Every post in an automated pallet rack needs a foot that spreads its load on a concrete slab and keeps it from shifting. The post is a 75 mm square tube with a 3 mm wall, centred on the foot, and brings down 32 kN; the slab takes 1.5 N/mm². On half of the posts a 40 mm square diagonal leaves one side, square to the aisle, with its lower edge only 36 mm above the slab, so tools can't get in there. The hall is dry, and 8,160 feet are needed a year.

The foot has to spread 32 kN and be fixed where a spanner can reach. I cut it by laser from 12 mm S235 plate, which welds readily to the post.

At 200 x 200 the pressure is 32,000 / 40,000 = 0.8 N/mm², about half of what the slab takes. The plate stands out 62.5 mm from the post. Per millimetre of width that bends it with 0.8 x 62.5² / 2 = 1,563 N mm, or 65 MPa in 12 mm.

Two 14 mm holes take M12 anchors. They lie 72 mm either side of the centre, along the aisle and so clear of the diagonal. That leaves 34 mm from the hole's centre to the post's face, room for the weld, a washer and a socket. The corners are rounded to 10 mm.

The part in build123d (millimetres):

```python
"""Post foot."""

from build123d import *

ANCHOR_HOLE = 14
POST_FOOT, POST_FOOT_T = 200, 12
POST_ANCHORS = [(0, -72), (0, 72)]


def holes(d, points):
    with Locations(*points):
        Circle(d / 2, mode=Mode.SUBTRACT)


def plate(w, length, t, *drilled, corner=0, middle=(0, 0)):
    """A rectangular plate on z = 0; drilled: (diameter, points) of its holes."""
    with BuildPart() as part:
        with BuildSketch():
            with Locations(middle):
                RectangleRounded(w, length, corner) if corner else Rectangle(w, length)
            for d, points in drilled:
                holes(d, points)
        extrude(amount=t)
    return part.part


result = plate(POST_FOOT, POST_FOOT, POST_FOOT_T, (ANCHOR_HOLE, POST_ANCHORS), corner=10)
```
